The cell of a toy quadcopter lies in a tray that opens downward, and this part closes it. Measure from the body's centre, nose toward -y, z=0 at the closed outer face; millimetres.

- Opening: 23x38.6, corners 1.5, centred on y=0.5, in a wall 0.7 thick. Ahead of it the wall's inner face is clear for 1.25, except at x=0.
- Frame stops: lands at z=1.1 along the sides and front; a column at (0, 18), foot at z=2.5, bored for a 1.7 thread.
- On the part lie a foam pad, pushing with about 0.3 N, and the cell's plug, from x=-9.3 to x=-3.3. Leads must stay out of the joint.
- The cell's pouch ends at y=11.2; gas needs a way out behind it.
- A 1.5 m fall throws the 7 g cell at it: 0.10 J.
- Only a tool may open it; its fastening must stay attached.

Needed: 50,000 a year.

Held only at its ends, the door has to be stiff, so it is ABS rather than PP, injection moulded 1.1 mm thick with 0.15 mm of play all round.

Two ribs, 1.8 mm high and 32 mm long, raise the plate's second moment of area about four times, from 2.5 to about 10.5 mm⁴. They also fence the leads off from the joint and leave the plug its place.

Two tongues, 5 mm wide, hook 1.2 mm over the front rim, so one screw at the rear is enough. It sits in a raised seat that meets the column at z=2.5. The recess is 1.4 mm deep and hides a 1.3 mm head; it runs out to the rear edge.

The screw is a 1.7 mm one with a 1.15 mm waist. Its thread cuts through the 1.35 mm hole once; after that the waist turns freely and the thread cannot fall back out.

Four slots behind the pouch let gas out. The fall remains to be tested.

The model, in FreeCAD:

```python
"""Battery door."""

import math

import FreeCAD as App
import Part
from FreeCAD import Vector

WALL = 0.7
DRAFT = 1
LEAD_IN = 0.3
BAY_Z = 1
HATCH_W, HATCH_L, HATCH_Y, HATCH_CORNER, DOOR_GAP, DOOR_T = 23, 38.6, 0.5, 1.5, 0.15, 1.1
HATCH_FRONT = HATCH_Y - HATCH_L / 2
TONGUE_X, TONGUE_W, TONGUE_L = 5.5, 5, 1.2  # two tongues hook the door over the hatch's front rim
FENCE_X, FENCE_H, FENCE_L = 9.95, 1.8, 32  # two ribs stiffen the door and keep the leads out of its joint
VENT_X, VENT_YS, VENT_W, VENT_L = 6.4, (15.7, 18), 1.1, 5  # behind the cell's pouch
COLUMN_YS = (-16.6, 18)
DOOR_HEAD_H = 1.3
KEEPER_D = 1.35
DOOR_RECESS_D = 3.5
DOOR_SCREW_Z = BAY_Z + DOOR_HEAD_H + 0.1
COLUMN_Z = DOOR_SCREW_Z + DOOR_T
COLUMNS = [(0, y) for y in COLUMN_YS]
DOOR_SCREW_AT = COLUMNS[1]


def rounded_rectangle(width, length, radius, center):
    """A wire parallel to XY, centred on the given point."""
    x, y = width / 2, length / 2
    i, j = x - radius, y - radius
    up = Vector(0, 0, 1)

    def line(x1, y1, x2, y2):
        return Part.makeLine(center + Vector(x1, y1, 0), center + Vector(x2, y2, 0))

    def corner(cx, cy, start):
        return Part.makeCircle(radius, center + Vector(cx, cy, 0), up, start, start + 90)

    return Part.Wire([
        line(-i, -y, i, -y), corner(i, -j, 270),
        line(x, -j, x, j), corner(i, j, 0),
        line(i, y, -i, y), corner(-i, j, 90),
        line(-x, j, -x, -j), corner(-i, -j, 180),
    ])


def open_recess(width, end, height):
    """A block around the door's screw, round in front and running back to y = end."""
    x, y = DOOR_SCREW_AT
    r = width / 2
    left, right = Vector(x - r, y, 0), Vector(x + r, y, 0)
    back_right, back_left = Vector(x + r, end, 0), Vector(x - r, end, 0)
    outline = Part.Wire([
        Part.Arc(left, Vector(x, y - r, 0), right).toShape(),
        Part.makeLine(right, back_right),
        Part.makeLine(back_right, back_left),
        Part.makeLine(back_left, left),
    ])
    return Part.Face(outline).extrude(Vector(0, 0, height))


def hatch(gap=0):
    return Part.Face(rounded_rectangle(HATCH_W - 2 * gap, HATCH_L - 2 * gap, HATCH_CORNER - gap, Vector(0, HATCH_Y, 0)))


def door_seat(gap=0):
    """The door's raised screw seat, which runs out to its rear edge."""
    rear = HATCH_Y + HATCH_L / 2 - gap
    return open_recess(DOOR_RECESS_D + 2 * (DOOR_T + DOOR_GAP - gap), rear, COLUMN_Z - BAY_Z)


def door_recess():
    """Room for the head of the door's screw, open toward its end."""
    return open_recess(DOOR_RECESS_D, DOOR_SCREW_AT[1] + DOOR_RECESS_D, DOOR_SCREW_Z - BAY_Z)


def vent(x, y):
    r = VENT_W / 2
    i = VENT_L / 2 - r
    a, b = Vector(x - i, y - r, 0), Vector(x + i, y - r, 0)
    c, d = Vector(x + i, y + r, 0), Vector(x - i, y + r, 0)
    outline = Part.Wire([
        Part.makeLine(a, b),
        Part.Arc(b, Vector(x + i + r, y, 0), c).toShape(),
        Part.makeLine(c, d),
        Part.Arc(d, Vector(x - i - r, y, 0), a).toShape(),
    ])
    return Part.Face(outline).extrude(Vector(0, 0, DOOR_T))


def fence(x):
    inset = FENCE_H * math.tan(math.radians(DRAFT))
    bottom = rounded_rectangle(DOOR_T, FENCE_L, 0.3, Vector(x, 0, DOOR_T))
    top = rounded_rectangle(DOOR_T - 2 * inset, FENCE_L - 2 * inset, 0.3 - inset, Vector(x, 0, DOOR_T + FENCE_H))
    return Part.makeLoft([bottom, top], True, True)


def make_battery_door():
    edge, under, tip = HATCH_FRONT + DOOR_GAP, WALL + 0.05, HATCH_FRONT - TONGUE_L
    tongue = [(tip, under + 0.2), (tip + 0.4, under), (edge + DOOR_T, under), (edge + 2 * DOOR_T, DOOR_T), (edge + 0.5, under + DOOR_T), (tip, under + DOOR_T)]

    door = hatch(DOOR_GAP).extrude(Vector(0, 0, DOOR_T))
    door = door.makeChamfer(LEAD_IN, [e for e in door.Edges if e.CenterOfMass.z > DOOR_T - 0.01])
    door = door.fuse(door_seat(DOOR_GAP)).removeSplitter()
    door = door.cut(door_recess())
    door = door.cut(Part.makeCylinder(KEEPER_D / 2, COLUMN_Z, Vector(*DOOR_SCREW_AT, 0)))
    for side in (-1, 1):
        for y in VENT_YS:
            door = door.cut(vent(side * VENT_X, y))

    ribs = [fence(x) for x in (-FENCE_X, FENCE_X)]
    for x in (-TONGUE_X, TONGUE_X):
        points = [Vector(x - TONGUE_W / 2, y, z) for y, z in tongue]
        profile = Part.Face(Part.makePolygon(points + points[:1]))
        ribs.append(profile.extrude(Vector(TONGUE_W, 0, 0)))
    return door.multiFuse(ribs).removeSplitter()


result = make_battery_door()
Part.show(result)
```
